This is one of two identical scribing legs of a divider, 20,000 a year. Take the pivot axis as datum, x outward from the tool's centre line and y up. The leg rocks on a 3.94 mm neck between flanges 14.5 mm across and 3.06 mm apart, from 0.4° inward to 30° outward, without touching its partner except at the point, which lies at x 1, y -150. A forked spring end, 1.4 mm thick with a 3.04 mm slot, presses inward at x 10.5, y 2.3 with up to 187 N and rocks there by 38°. A post with a 4.94 mm journal swivels at x 6.75, y -39.5. With the points closed it may push inward with 360 N. The point must scribe unhardened steel.

I blank the leg from O1 tool steel, 3 mm thick to run between the flanges. It is symmetrical about its middle plane, so one die serves both sides of the tool.

It is 11.5 mm wide, which leaves 3.25 mm of steel on each side of the reamed 5 mm post hole. From 71 mm below the pivot it tapers to 2.6 mm above the point. The 360 N push puts 95 N on the point and about 190 MPa in the taper.

The seat has a 2 mm radius and wraps the neck by about 130°. The spring sits in a half-round socket 2 mm wide, behind a 90° vee that gives it room to rock. Socket and seat are milled, as the socket is too narrow to punch in 3 mm strip. The top is bevelled at 35° to clear the partner at 30°. The point is hardened, then ground over 4 mm to a 0.1 mm tip.

The model, in FreeCAD:

```python
"""Leg. Both legs are alike; the left one is turned over."""

from math import radians, sin, tan
import FreeCAD as App
import Part
from FreeCAD import Vector

EDGE = 0.3  # broken edges
LEG_LENGTH, LEG_WIDTH = 150, 11.5
LEG_T = 3
LEG_INNER = 1
LEG_OUTER = LEG_INNER + LEG_WIDTH
TAPER_START, TAPER_BLEND_R = 71, 60
POINT_LENGTH, POINT_WIDTH, POINT_LAND = 4, 2.6, 0.1
POINT_START = POINT_LENGTH - LEG_LENGTH
HORN_ANGLE = 35
HORN_HEIGHT = LEG_WIDTH / tan(radians(HORN_ANGLE))
CORNER_R = 0.5
CHEEK_INNER, CHEEK_REACH = 0.2, 5  # under the flanges the leg reaches in, so that its seat wraps the roller by 130 degrees
NOTCH_X, NOTCH_Y, NOTCH_R = 10.5, 2.3, 1  # a half-round socket, whose roof hooks over the bow's fork at every opening
MOUTH_Y, MOUTH_DEPTH = 2.9, 2.3  # a vee of 90 degrees, which leaves the strip room to rock
POST_X, POST_DROP = LEG_INNER + LEG_WIDTH / 2, 39.5
POST_HOLE, HOLE_CHAMFER = 5, 0.2  # hole and notch are chamfered to clear the roots of journal and fork
SEAT_D = 4  # slim, so that friction takes little of the bow's short lever


def leg_head():
    """The corners of the leg from its knee, over the horn, to below the roller, each with its radius."""
    corners = [(LEG_OUTER, HORN_HEIGHT), (LEG_INNER + CHEEK_REACH * tan(radians(HORN_ANGLE)), CHEEK_REACH),
               (CHEEK_INNER, 0), (CHEEK_INNER, -CHEEK_REACH / 2), (LEG_INNER, -CHEEK_REACH)]
    return {(LEG_OUTER, -TAPER_START): TAPER_BLEND_R, **dict.fromkeys(corners, CORNER_R)}


def rounded_wire(corners, z):
    """A closed outline at height z through the corners, each rounded by its radius, or sharp where that is 0."""
    points = [Vector(x, y, z) for x, y in corners]
    bends = []
    for i, (point, radius) in enumerate(zip(points, corners.values())):
        if radius == 0:
            bends.append((point, point, point))
            continue
        back = (points[i - 1] - point).normalize()
        ahead = (points[(i + 1) % len(points)] - point).normalize()
        half = back.getAngle(ahead) / 2
        setback = radius / tan(half)
        middle = point + (back + ahead).normalize() * (radius / sin(half) - radius)
        bends.append((point + back * setback, middle, point + ahead * setback))

    edges = []
    for i, (start, middle, end) in enumerate(bends):
        edges.append(Part.LineSegment(bends[i - 1][2], start).toShape())
        if start != end:
            edges.append(Part.Arc(start, middle, end).toShape())
    return Part.Wire(edges)


def chamfer_rims(shape, x_min, x_max, y_min, y_max):
    """Chamfer the edges on both faces of the leg whose centres lie within the given bounds."""
    rims = []
    for edge in shape.Edges:
        c = edge.CenterOfMass
        if abs(abs(c.z) - LEG_T / 2) < 1e-4 and x_min < c.x < x_max and y_min < c.y < y_max:
            rims.append(edge)
    return shape.makeChamfer(HOLE_CHAMFER, rims)


outline = rounded_wire({
    (LEG_INNER, -LEG_LENGTH): 0, (LEG_INNER + POINT_LAND, -LEG_LENGTH): 0, (LEG_INNER + POINT_WIDTH, POINT_START): 0,
    **leg_head()}, -LEG_T / 2)
leg = Part.Face(outline).extrude(Vector(0, 0, LEG_T))
leg = leg.cut(Part.makeCylinder(SEAT_D / 2, 2 * LEG_T, Vector(0, 0, -LEG_T)))

notch_top = Vector(NOTCH_X, NOTCH_Y + NOTCH_R, -LEG_T)
notch_bottom = Vector(NOTCH_X, NOTCH_Y - NOTCH_R, -LEG_T)
notch_end = Vector(LEG_OUTER + NOTCH_R - NOTCH_X, 0, 0)
notch_arc = Part.Arc(notch_top, Vector(NOTCH_X - NOTCH_R, NOTCH_Y, -LEG_T), notch_bottom).toShape()
notch_sides = Part.makePolygon([notch_bottom, notch_bottom + notch_end, notch_top + notch_end, notch_top])
notch = Part.Face(Part.Wire([notch_arc, *notch_sides.Edges])).extrude(Vector(0, 0, 2 * LEG_T))
leg = chamfer_rims(
    leg.cut(notch),
    NOTCH_X - NOTCH_R, LEG_OUTER - EDGE,
    NOTCH_Y - NOTCH_R - EDGE, NOTCH_Y + NOTCH_R + EDGE)

mouth = Part.Face(Part.makePolygon([
    Vector(LEG_OUTER - MOUTH_DEPTH, MOUTH_Y, -LEG_T), Vector(LEG_OUTER, MOUTH_Y - MOUTH_DEPTH, -LEG_T),
    Vector(LEG_OUTER + MOUTH_DEPTH, MOUTH_Y, -LEG_T), Vector(LEG_OUTER, MOUTH_Y + MOUTH_DEPTH, -LEG_T),
    Vector(LEG_OUTER - MOUTH_DEPTH, MOUTH_Y, -LEG_T),
])).extrude(Vector(0, 0, 2 * LEG_T))
leg = leg.cut(mouth)

# the point is bevelled from both faces
bevel = Part.Face(Part.makePolygon([
    Vector(0, -LEG_LENGTH, POINT_LAND / 2), Vector(0, POINT_START, LEG_T / 2),
    Vector(0, -LEG_LENGTH, LEG_T / 2), Vector(0, -LEG_LENGTH, POINT_LAND / 2),
])).extrude(Vector(LEG_OUTER, 0, 0))
leg = leg.cut(bevel).cut(bevel.mirror(Vector(0, 0, 0), Vector(0, 0, 1)))

post_hole = Part.makeCylinder(POST_HOLE / 2, 2 * LEG_T, Vector(POST_X, -POST_DROP, -LEG_T))
leg = chamfer_rims(
    leg.cut(post_hole),
    POST_X - EDGE, POST_X + EDGE,
    -POST_DROP - EDGE, -POST_DROP + EDGE)

result = leg
Part.show(result)
```
